A classroom robot car carries its computer and driver board open on the deck. It needs a lid that keeps fingers off the driver board, lets warm air out, and serves as the place to pick the car up.

Datum: the lid's underside; x = 0 on the centre line, y = 0 at the computer's front edge, y rearward.

- Four pillars with M3 threads at x = ±34, y = 18 and 80; screw heads 6.5 mm.
- Driver board: top face 31 mm below, 56 mm wide, y = 0 to 65. Two keys at (18, 62) and (20, 53) must be reachable from above.
- A cable mount, 12.5 mm square, is glued underneath at (−1.8, 4).
- A 3.2 mm camera lead rises behind the computer at (1, 96), and curves in under the lid.
- Wheels: tops 37 mm below, from x = ±52.5 outward.
- A turning camera head needs the space ahead of y = −5.
- Load: the whole car, 10 N. Quantity: 3,000 a year.

A plate on the four pillars covers the board from above, and a wing on each side guards its flanks. Laser-cut 1.5 mm aluminium 5052 with two bends does both. If 10 N pulls midway between pillars 68 mm apart, a 14 mm strip alone sees 170 / 5.25 = 32 N/mm².

The wings droop at 75° and end about 32 mm below the plate. That is just past the board's top face and nearly 5 mm above the wheels. Five triangular windows in each let air through, as do the slots and small holes in the plate. The holes leave the cable mount's area whole.

A 16 × 50 mm window lies over both keys. The rear edge has a notch 11.5 mm deep, so that the camera's lead can arch over from behind without rubbing.

The screw heads reach x = 37.25 and the bends begin at 38, so the heads sit flat. The pillar holes are that close to the bends that they are drilled after bending.

The model, in FreeCAD:

```python
"""Cover. With its underside on z = 0."""

import math
import FreeCAD as App
import Part
from FreeCAD import Vector

T = 1.5
BEND_R = 1.5
KNEE = BEND_R + T  # outside radius of a bend
CLEAR = {2: 2.2, 2.5: 2.8, 3: 3.4, 4: 4.5}  # clearance holes for metric screws
POST_X = 34
POST_YS = (18, 80)
COVER_HALF_W, COVER_FRONT, COVER_BACK, COVER_NOTCH = 40.3, -2.5, 89.5, 78
WING_FRONT, WING_BACK, WING_L, WING_BEND = 4, 77, 34.5, 75
TRUSS_Y, TRUSS_TOP, TRUSS_SIDE, TRUSS_PITCH, TRUSS_BAR = 13, 14, 13, 22, 5
GRID_X, GRID_Y, GRID_PITCH, GRID_D = -26.5, 7, (16.5, 21), 2.7
COVER_WINDOW = (22, 39, 16, 50)  # middle, then size
SIDES = (1, -1)
POST_SPOTS = [(s * POST_X, y) for y in POST_YS for s in SIDES]


def outline(corners):
    """A face through corners (x, y) or (x, y, radius)."""
    points = [Vector(c[0], c[1], 0) for c in corners]
    turns = []
    for i, c in enumerate(corners):
        p = points[i]
        if len(c) == 2:
            turns.append([p])
            continue
        radius = c[2]
        before = (points[i - 1] - p).normalize()
        after = (points[(i + 1) % len(points)] - p).normalize()
        half = before.getAngle(after) / 2
        inward = (before + after).normalize()
        reach = radius / math.tan(half)
        turns.append([p + before * reach, p + inward * (radius / math.sin(half) - radius), p + after * reach])
    edges = []
    for i, turn in enumerate(turns):
        edges.append(Part.LineSegment(turns[i - 1][-1], turn[0]).toShape())
        if len(turn) == 3:
            edges.append(Part.Arc(*turn).toShape())
    return Part.Face(Part.Wire(edges))


def both_sides(half):
    """The corners of an outline that is symmetric about x = 0, from those of its +x half."""
    return [*half, *[(-c[0], *c[1:]) for c in reversed(half)]]


def slot(x, y, length, width):
    """A face with round ends, along x, with its middle at (x, y)."""
    r = width / 2
    x0, x1 = x - length / 2 + r, x + length / 2 - r
    return Part.Face(Part.Wire([
        Part.LineSegment(Vector(x0, y - r, 0), Vector(x1, y - r, 0)).toShape(),
        Part.Arc(Vector(x1, y - r, 0), Vector(x1 + r, y, 0), Vector(x1, y + r, 0)).toShape(),
        Part.LineSegment(Vector(x1, y + r, 0), Vector(x0, y + r, 0)).toShape(),
        Part.Arc(Vector(x0, y + r, 0), Vector(x0 - r, y, 0), Vector(x0, y - r, 0)).toShape(),
    ]))


droop = math.radians(WING_BEND)
setback = KNEE * math.tan(droop / 2)
flat_x = COVER_HALF_W - setback
low = -TRUSS_TOP - TRUSS_SIDE

# Wing, drawn flat and then tilted into place
inward = Vector(0, 0, -T)
wing = outline([(WING_FRONT, -setback), (WING_FRONT, -6, 2), (WING_FRONT - 5.5, -11, 3), (WING_FRONT - 5.5, -WING_L, 4),
                (WING_BACK - 13, -WING_L, 4), (WING_BACK, 13 - WING_L, 4), (WING_BACK, -setback)]).extrude(inward)
truss = []
for k in range(3):
    y = TRUSS_Y + k * TRUSS_PITCH
    truss.append(outline([(y, -TRUSS_TOP, 0.5), (y + TRUSS_SIDE + 0.5, -TRUSS_TOP, 0.5), (y, low - 0.5, 0.5)]).extrude(inward))
    if k < 2:
        y += TRUSS_SIDE + TRUSS_BAR
        truss.append(outline([(y, low - 0.5, 0.5), (y - TRUSS_SIDE - 0.5, low - 0.5, 0.5), (y, -TRUSS_TOP, 0.5)]).extrude(inward))
wing = wing.cut(truss)
tilt = App.Rotation(Vector(0, 1, 0), Vector(-math.cos(droop), 0, math.sin(droop)), Vector(math.sin(droop), 0, math.cos(droop)), "ZXY")
wing = wing.transformed(App.Placement(Vector(COVER_HALF_W, 0, T), tilt).toMatrix())

# Bend between the flat sheet and the wing
section = Part.Face(Part.makePolygon([
    Vector(flat_x, WING_FRONT, 0), Vector(flat_x, WING_BACK, 0), Vector(flat_x, WING_BACK, T),
    Vector(flat_x, WING_FRONT, T), Vector(flat_x, WING_FRONT, 0),
]))
bend = section.revolve(Vector(flat_x, 0, T - KNEE), Vector(0, 1, 0), WING_BEND)
side = wing.fuse(bend)

# Flat sheet and its holes
up = Vector(0, 0, T)
sheet = outline(both_sides([(flat_x - 4.5, COVER_FRONT, 3), (flat_x, WING_FRONT - 1.5), (flat_x, COVER_BACK, 3),
                            (22.5, COVER_BACK, 3), (17, COVER_NOTCH, 2)])).extrude(up)
holes = [Part.makeCylinder(CLEAR[3] / 2, T, Vector(x, y, 0)) for x, y in POST_SPOTS]
x, y, width, length = COVER_WINDOW
holes.append(outline([(x + i * width / 2, y + j * length / 2, 2) for i, j in ((-1, -1), (1, -1), (1, 1), (-1, 1))]).extrude(up))
holes += [Part.makeCylinder(GRID_D / 2, T, Vector(GRID_X + i * GRID_PITCH[0], GRID_Y + j * GRID_PITCH[1], 0))
          for i in range(4) for j in range(4) if i < 3 or j in (0, 3)]
holes += [slot(-17, GRID_Y + (j + 0.5) * GRID_PITCH[1], 20, 3.5).extrude(up) for j in range(3)]
sheet = sheet.cut(holes)

result = sheet.fuse([side, side.mirror(Vector(0, 0, 0), Vector(1, 0, 0))]).removeSplitter()
Part.show(result)
```
